We need the magnetic core for the stator of a 1.5 kW spindle motor, 1,500 a year. It carries a three-phase, four-pole winding, fed with 220 V at up to 800 Hz.

Inside it turns a rotor 38 mm in diameter and 70 mm long, at up to 24,000 rpm, with an air gap of 0.3 mm.

Outside is a water-cooled aluminium jacket with a 60.00 mm bore. It must hold the core against 0.6 Nm and take its heat away. The core enters from the front until its rear end meets a 1 mm step. The front housing begins 87 mm in front of that step, and the end turns need 15.3 mm of this length.

Every slot also holds a liner and a wedge, each 0.35 mm thick. The winding is varnished in place.

At 800 Hz the iron must be thin sheet. Eddy loss grows with thickness squared, so 0.5 mm sheet would double that of 0.35. The core is 200 stamped sheets of M270-35A, stacked to 70 mm to match the rotor.

**Slots.** There are 24, which gives 24 / (4 × 3) = 2 for each pole and phase. They widen outwards, so the teeth between them stay 2.0 mm wide all along.

**Back iron.** Behind the slots 3.3 mm is left. It carries half a pole's flux, from six teeth: 6 × 2.0 × (2 / π) / 2 = 3.8 mm of tooth at peak density. The back iron therefore runs at about 1.16 times the teeth's peak.

**Mouths.** They are 1.4 mm wide, between lips 0.9 mm thick, over two sheets' thickness for the punch.

**Fit.** The bore is 38.6 mm. The outside is ground after stacking to 60.04 mm, for a shrink fit of 0.04. Aluminium outgrows steel by 60 × 0.000011 mm per kelvin, so this lasts for 60 K.

The part in FreeCAD (millimetres):

```python
"""Stator core."""

import FreeCAD as App
import Part
from FreeCAD import Vector

SHRINK = 0.04
STATOR_D = 60
CORE_L = 70
ROTOR_D = 38
AIR_GAP = 0.3
SLOTS = 24
SLOT_ENDS = ((21.9, 1.85), (24.5, 2.2))
SLOT_MOUTH = 1.4


def slot_outline(inset=0):
    (near, r0), (far, r1) = SLOT_ENDS
    lean = (r1 - r0) / (far - near)
    sides = [(x - (r - inset) * lean, (r - inset) * (1 - lean**2) ** 0.5) for x, r in SLOT_ENDS]
    a, b = [Vector(x, -y, 0) for x, y in sides]
    d, c = [Vector(x, y, 0) for x, y in sides]
    edges = [
        Part.LineSegment(a, b).toShape(),
        Part.Arc(b, Vector(far + r1 - inset, 0, 0), c).toShape(),
        Part.LineSegment(c, d).toShape(),
        Part.Arc(d, Vector(near - r0 + inset, 0, 0), a).toShape(),
    ]
    return Part.Face(Part.Wire(edges))


stock = 0

bore = ROTOR_D + 2 * AIR_GAP
slot = slot_outline().extrude(Vector(0, 0, CORE_L))
mouth = Part.makeBox(4, SLOT_MOUTH, CORE_L, Vector(bore / 2 - 2, -SLOT_MOUTH / 2, 0))
slot = slot.fuse(mouth).removeSplitter()

part = Part.makeCylinder((STATOR_D + SHRINK) / 2 + stock, CORE_L)
part = part.cut(Part.makeCylinder(bore / 2, CORE_L))
part = part.cut([slot.rotated(Vector(0, 0, 0), Vector(0, 0, 1), i * 360 / SLOTS) for i in range(SLOTS)])

result = part
Part.show(result)
```
